- Purpose: first reduction wheel between a small servo motor and the shaft that turns a robot's forearm.
- Datum: the rear bearing's face on the shaft, z = 0, forward positive.
- Shaft: 12 mm, with a shoulder at z = 28 and room for a 4 mm wide key up to 25 mm long, standing 1.5 mm out of the shaft.
- Rear bearing: its outer ring starts at 20.4 mm diameter and must not be touched.
- Motor pinion: module 0.8, 12 teeth, shift +0.4, teeth from z = 2.5 to 14, centre distance 40 mm, adjustable by 0.25 mm.
- Required ratio: 88 to 12.
- Other wheels: one in the same plane comes to 37.2 mm from this axis; another starts at z = 17.
- Torque 8.5 N·m rated, 16.8 N·m peak, at about 430 rpm, both ways, in oil.
- 400 pieces a year.

The pinion and ratio fix 88 teeth of module 0.8, with a shift of −0.4 to keep the 40 mm centre distance. The tip radius is then 35.7 mm, which passes the neighbour at 37.2 mm. The teeth are 9 mm wide, from z = 3 to 12, and stay 5 mm clear of the next wheel.

The key sets the hub length. At 16.8 N·m it carries 2.8 kN. A 25 mm key has 21 mm of straight flank, so the pressure is 2,800 / (21 × 1.5) = 89 MPa. A 10 mm key would see over 300 MPa. The hub therefore fills all 28 mm between bearing and shoulder. Its 19 mm diameter stays inside the bearing's outer ring.

The wheel is turned, hobbed, broached and case-hardened in 16MnCr5, and only the bore is ground. The teeth are cut 0.06 mm thin to allow for movement in the quench.

The model, in CadQuery:

```python
"""Axis 4 wheel, along z; the rear bearing's face, z = 0 in the brief, is at z = 68 here."""

import math
import cadquery as cq


def polar(radius, angle):
    return radius * math.cos(math.radians(angle)), radius * math.sin(math.radians(angle))


LEAD_IN = 0.5  # chamfer at each seat and shaft end
KEY_WIDTH = 4
KEY_IN_HUB = 1.8
MODULE, TEETH, SHIFT = 0.8, 88, -0.4
BACKLASH = 0.06  # off each gear's teeth
CASE_FLOOR = 68
GEAR_PLANE_1 = 71
WHEEL_WIDTH = 9
HUB_WALL = 3.5
LONG_HUB = 28  # of the gears on long keys


def half_tooth(radius):
    """Half the angle, in degrees, that a 20 degree involute tooth takes at a radius."""
    pressure, pitch_radius = math.radians(20), MODULE * TEETH / 2
    there = math.acos(min(pitch_radius * math.cos(pressure) / radius, 1))
    thickness = MODULE * (math.pi / 2 + 2 * SHIFT * math.tan(pressure)) - BACKLASH
    return math.degrees(thickness / 2 / pitch_radius + math.tan(pressure) - pressure - math.tan(there) + there)


def tooth_gaps(start, end):
    """The ring to cut from a blank along z; a tooth is centred on +x."""
    tip = tip_radius + 0.05
    root = MODULE * (TEETH / 2 - 1.25 + SHIFT)
    foot = max(MODULE * TEETH / 2 * math.cos(math.radians(20)), root + 0.3 * MODULE)
    flank = [(r, half_tooth(r)) for r in (foot, (foot + tip) / 2, tip)]
    toe, step = flank[0][1] + math.degrees(0.15 * MODULE / root), 360 / TEETH
    ring = cq.Workplane("XY", origin=(0, 0, start)).circle(tip + 1).moveTo(*polar(root, -toe))
    for k in range(TEETH):
        up, down = ([polar(r, k * step + side * angle) for r, angle in flank] for side in (-1, 1))
        ring = (
            ring.lineTo(*up[0])
            .threePointArc(up[1], up[2])
            .lineTo(*down[2])
            .threePointArc(down[1], down[0])
            .lineTo(*polar(root, k * step + toe))
            .lineTo(*polar(root, (k + 1) * step - toe))
        )
    return ring.close().extrude(end - start)


bore = 12
teeth = (GEAR_PLANE_1, GEAR_PLANE_1 + WHEEL_WIDTH)
hub = (CASE_FLOOR, CASE_FLOOR + LONG_HUB)

bore_radius = bore / 2
hub_radius = bore_radius + HUB_WALL
tip_radius = MODULE * (TEETH + 2 + 2 * SHIFT) / 2

blank = (
    cq.Workplane("XZ")
    .polyline([
        (hub_radius - LEAD_IN, hub[0]),
        (hub_radius, hub[0] + LEAD_IN),
        (hub_radius, teeth[0]),
        (tip_radius, teeth[0]),
        (tip_radius, teeth[1]),
        (hub_radius, teeth[1]),
        (hub_radius, hub[1] - LEAD_IN),
        (hub_radius - LEAD_IN, hub[1]),
        (bore_radius + LEAD_IN, hub[1]),
        (bore_radius, hub[1] - LEAD_IN),
        (bore_radius, hub[0] + LEAD_IN),
        (bore_radius + LEAD_IN, hub[0]),
    ])
    .close()
    .revolve(360, (0, 0, 0), (0, 1, 0))
)
keyway = cq.Workplane("XY", origin=(0, 0, hub[0])).box(
    bore_radius + KEY_IN_HUB, KEY_WIDTH, LONG_HUB, centered=(False, True, False)
)

result = blank.cut(keyway).cut(tooth_gaps(*teeth))
```
